Two upright tubes carry a table-top robot; this is one of them. Heights are from the table.

At the bottom it stands on a plastic foot's flange at 9 mm, over a spigot 46.2 mm across that reaches up to 80 mm. Two 2.9 mm screws enter the spigot from outside, 40 mm up, from opposite sides. At the top a plastic clamp with a 50 mm bore grips it from 480 mm up to a shoulder at 580 mm.

The robot's arm can put 8.3 N m of bending on it, and the head's camera must not sway visibly. Six cables, up to 4.5 mm thick, run inside. The tube is in plain sight and gets handled. Dry indoor air. 60 a year.

The clamp asks for 50 mm outside, and flange and shoulder give a length of 571 mm. Material and wall are mine to choose.

A 1.5 mm wall leaves a 47 mm bore, which slips over the spigot with 0.8 mm to spare for glue. A 2 mm wall would leave 46 mm and not go on. The section modulus is 2,690 mm³, so 8.3 N m makes 3 MPa. Over the free 471 mm the tube leans about 0.07 mm. A plastic tube of this section would lean about 7 mm.

Aluminium would be stiff enough too. I take stainless 304 because it only needs polishing and has no coating for hands or the clamp to wear. It costs weight, about 1 kg a tube, but low down on the stand.

The tube is sawn from stock and cross-drilled 3.2 mm through both walls in a jig, so both screws meet the foot squarely.

The model, in build123d:

```python
"""Tube."""

from build123d import *

FAR = 300
TUBE_D = 50
TUBE_WALL = 1.5
TUBE_TOP = 580
FOOT_T = 9
CROSS_SCREW_Z = 40
CROSS_HOLE = 3.2
ADD = Mode.ADD
CUT = Mode.SUBTRACT
UP = (Align.CENTER, Align.CENTER, Align.MIN)
Z = Vector(0, 0, 1)
ALL = (-FAR, FAR)


def at(origin, out=Z, along=None):
    """A place whose Z points out and whose X points along."""
    return Location(Plane(origin, x_dir=along, z_dir=out))


def rod(d, start, end, mode=ADD):
    run = Vector(end) - Vector(start)
    with Locations(at(start, run)):
        Cylinder(d / 2, run.length, align=UP, mode=mode)


def rod_x(d, x, mode=ADD, y=0, z=0):
    rod(d, (x[0], y, z), (x[1], y, z), mode)


def rod_z(d, z, mode=ADD, spots=((0, 0),)):
    with Locations(*[(x, y, min(z)) for x, y in spots]):
        Cylinder(d / 2, abs(z[1] - z[0]), align=UP, mode=mode)


with BuildPart() as tube:
    rod_z(TUBE_D, (FOOT_T, TUBE_TOP))
    rod_z(TUBE_D - 2 * TUBE_WALL, (0, TUBE_TOP), CUT)
    rod_x(CROSS_HOLE, ALL, CUT, z=CROSS_SCREW_Z)

result = tube.part
```
